We need the case that carries the output bearing in the base and shoulder joints of a robot arm and ties it to the gear. Heights run inward from the housing's nose face.

- Housing: bore 192 mm, 50 deep.
- Crossed roller bearing 120 x 180 x 25, from 13 to 38. Its split outer ring is clamped by a ring nut, thread 184 x 1.5, from 3 to 13.
- A hub of 140 mm turns inside, up to 44. Behind it turns a gear cup of 127 mm.
- Circular spline: 170 mm outside, bears on the case at 77. Twelve M8 screws on a 150 circle come through it and reach 13.5 mm into the case.
- Gear cover: its skirt, bore 170, slips over the case from 70 to 77.
- An output flange turns in front, up to 2.

The bearing passes on a tilting moment of 1,100 N m. Grease stays in, and the joint is IP54. 400 a year.

Every working surface is round and shares one axis, so I turn the case from 6061-T6 and drill only the screw holes.

The front collar is 191.88 mm, 0.12 under the housing's bore. The bearing sits in a 180 mm bore against a shoulder at 38 mm, and a relief behind the thread lets the nut reach the ring. Over the thread the wall is only about 4 mm, so the O-ring's groove lies behind the shoulder, where the metal is thick. Behind 44 mm the outside drops to 169.92, which centres the cover's skirt, and a second O-ring seals there.

The inside is 130 mm, which leaves 1.5 mm round the gear cup and a 20 mm wall for the M8 threads. These are 16 mm deep for 13.5 mm of screw. The tilting moment loads the worst screw with 4 x 1,100 / (12 x 0.15) = 2.4 kN. At 25 N m each screw clamps with about 15 kN.

The model, in FreeCAD:

```python
"""Large reducer case."""

import math
import FreeCAD as App
import Part
from FreeCAD import Vector

SEAM = 1  # running gap at each nose
LEAD_IN = 0.5
CAST_PLAY = 0.12  # the spigot of a neck, tube, reducer case or extension shaft is this much under its bore
COVER_PLAY = 0.08  # and the spigots at the gear cover are this much under theirs; it is screwed down while the rotor is turned, so that the gear centres itself
O_GROOVE = dict(depth=1.5, width=2.8, land=1.5)  # squeezes an O-ring of 2 mm cord by a quarter
PITCH = {3: 0.5, 4: 0.7, 5: 0.8, 6: 1, 8: 1.25, 10: 1.5, 12: 1.75, 14: 2}
JOINT_SIZES = dict(
    band=(0, 0, 26),  # length of the reducer case that shows as a ring
    pilot_depth=(12, 10, 6),  # neck joint: depth of its pilot, screws
    neck_m=(8, 6, 5),
    flange_web=(7, 7, 6),  # output flange: under the neck screws' heads
    race=((120, 180, 25), (80, 120, 16), (50, 80, 13)),  # crossed roller bearing with a split outer ring: bore, outside, width
    nut=((184, 1.5), (124, 1.5), (83, 1)),  # thread of the nut that shuts the outer ring
    seal=((140, 160, 10), (95, 110, 8), (60, 72, 7)),  # nose seal, in that nut: bore, outside, width
    case=((192, 44), (150, 15), (93, 9)),  # collar of the reducer case: diameter, end
    out_web=(6, 4, 3),  # reducer output behind the inner ring
    gear_size=(50, 40, 25),  # strain wave component set, cup type, high torque, with the sizes of the CSG-2A series
    spline=((170, 22), (135, 17), (85, 10)),  # circular spline: outside, width
    spline_pcd=(150, 120, 75),
    spline_screw=((8, 40), (6, 30), (4, 20)),
    cup=(33, 28.5, 22),  # flexspline: its face to the circular spline's
    cover=((180, 13, 2), (146, 10, 2), (90, 7, 5)),  # gear cover: outside, thickness of its rim, height of its spigot
)
SPLINE_SCREWS = 12
NUT_RELIEF = 3


class JointSize:
    """One column of JOINT_SIZES, and the heights along the axis that follow from it."""

    def __init__(self, column):
        self.band = JOINT_SIZES["band"][column]
        self.pilot_depth = JOINT_SIZES["pilot_depth"][column]
        self.neck_m = JOINT_SIZES["neck_m"][column]
        self.flange_web = JOINT_SIZES["flange_web"][column]
        self.race = JOINT_SIZES["race"][column]
        self.nut = JOINT_SIZES["nut"][column]
        self.seal = JOINT_SIZES["seal"][column]
        self.case = JOINT_SIZES["case"][column]
        self.out_web = JOINT_SIZES["out_web"][column]
        self.gear_size = JOINT_SIZES["gear_size"][column]
        self.spline = JOINT_SIZES["spline"][column]
        self.spline_pcd = JOINT_SIZES["spline_pcd"][column]
        self.spline_screw = JOINT_SIZES["spline_screw"][column]
        self.cup = JOINT_SIZES["cup"][column]
        self.cover = JOINT_SIZES["cover"][column]
        self.reach_out = self.pilot_depth + self.band + SEAM  # output flange's face to the nose
        self.flange = self.flange_web + self.neck_m
        self.nut_start = self.flange + SEAM - self.reach_out
        self.race_start = self.nut_start + self.seal[2]
        self.race_end = self.race_start + self.race[2]
        self.cup_face = self.race_end + self.out_web
        self.teeth = self.gear_size * 2.54
        self.spline_start = self.cup_face + self.cup
        self.spline_end = self.spline_start + self.spline[1]
        self.rim_end = self.spline_end + self.cover[1]


LARGE = JointSize(0)
DOWN = Vector(0, 0, -1)


def polar(r, angle, z=0):
    return Vector(r * math.cos(math.radians(angle)), r * math.sin(math.radians(angle)), z)


def circle_of(pcd, count, start=0, z=0):
    return [polar(pcd / 2, start + 360 * k / count, z) for k in range(count)]


def chamfered(corners):
    """The points of an outline of (diameter, z) or (diameter, z, chamfer), as (radius, z)."""
    points = []
    for k, (d, z, *size) in enumerate(corners):
        if not size:
            points.append((d / 2, z))
            continue
        for d2, z2, *_ in (corners[k - 1], corners[(k + 1) % len(corners)]):
            share = size[0] / math.hypot((d2 - d) / 2, z2 - z)
            points.append((d / 2 + (d2 - d) / 2 * share, z + (z2 - z) * share))
    return points


def half_section(corners):
    """The face that a round piece is revolved from."""
    points = [Vector(r, 0, z) for r, z in chamfered(corners)]
    return Part.Face(Part.makePolygon(points + points[:1]))


def ring_section(bore, outside, start, end):
    return half_section([(bore, start), (outside, start), (outside, end), (bore, end)])


def revolved(section):
    solid = section.revolve(Vector(0, 0, 0), Vector(0, 0, 1), 360)
    if solid.Volume < 0:
        solid.reverse()
    return solid


def drill(d, depth, spot):
    return Part.makeCylinder(d / 2, depth, spot, DOWN)


def tap(m, depth, spot):
    """A blind thread, drilled three pitches deeper."""
    return drill(m, depth, spot).fuse(drill(m - PITCH[m], depth + 3 * PITCH[m], spot))


def spigot_groove(pilot):
    """An O-ring's groove in a spigot that begins at z = 0: diameter of its mouth and bottom, start and end."""
    return pilot, pilot - 2 * O_GROOVE["depth"], O_GROOVE["land"], O_GROOVE["land"] + O_GROOVE["width"]


def collar_end_groove(pilot, end):
    """The same in a spigot that ends at that height."""
    mouth, bottom, near, far = spigot_groove(pilot)
    return mouth, bottom, end - far, end - near


def reducer_case_outline(J, thread_d):
    """Collar for the nose, seat of the circular spline, room for the cup, seat of the outer ring and the nut's thread."""
    collar, end, body, room = J.case[0] - CAST_PLAY, J.case[1], J.spline[0] - COVER_PLAY, math.ceil(J.teeth) + 3
    mouth = (thread_d, J.nut_start, LEAD_IN + (J.nut[0] - thread_d) / 2)
    return [mouth, (collar, J.nut_start, LEAD_IN),
            (collar, end, LEAD_IN), (body, end), (body, J.spline_start, LEAD_IN), (room, J.spline_start, LEAD_IN), (room, J.cup_face + 1),
            (J.seal[1], J.cup_face + 1), (J.seal[1], J.race_end), (J.race[1], J.race_end), (J.race[1], J.race_start + NUT_RELIEF, 0.3),
            (thread_d, J.race_start + NUT_RELIEF)]


def case_grooves(J):
    """For the O-rings in the nose and under the gear cover's skirt."""
    return [collar_end_groove(*J.case), collar_end_groove(J.spline[0], J.spline_start)]


def nut_relief(J):
    d, pitch = J.nut
    return d - pitch, d + 0.4, J.race_start + 0.5, J.race_start + NUT_RELIEF


def spline_screw_spots(J, z):
    return circle_of(J.spline_pcd, SPLINE_SCREWS, 0, z)


def spline_screw_seat(J):
    return J.rim_end - J.spline_screw[0] - 0.5


def case_thread(J):
    m, length = J.spline_screw
    return length - (spline_screw_seat(J) - J.spline_start) + 2 * PITCH[m]


J = LARGE

part = revolved(half_section(reducer_case_outline(J, J.nut[0])))
for groove in (*case_grooves(J), nut_relief(J)):
    part = part.cut(revolved(ring_section(*groove)))
for spot in spline_screw_spots(J, J.spline_start):
    part = part.cut(tap(J.spline_screw[0], case_thread(J), spot))

result = part.removeSplitter()
Part.show(result)
```
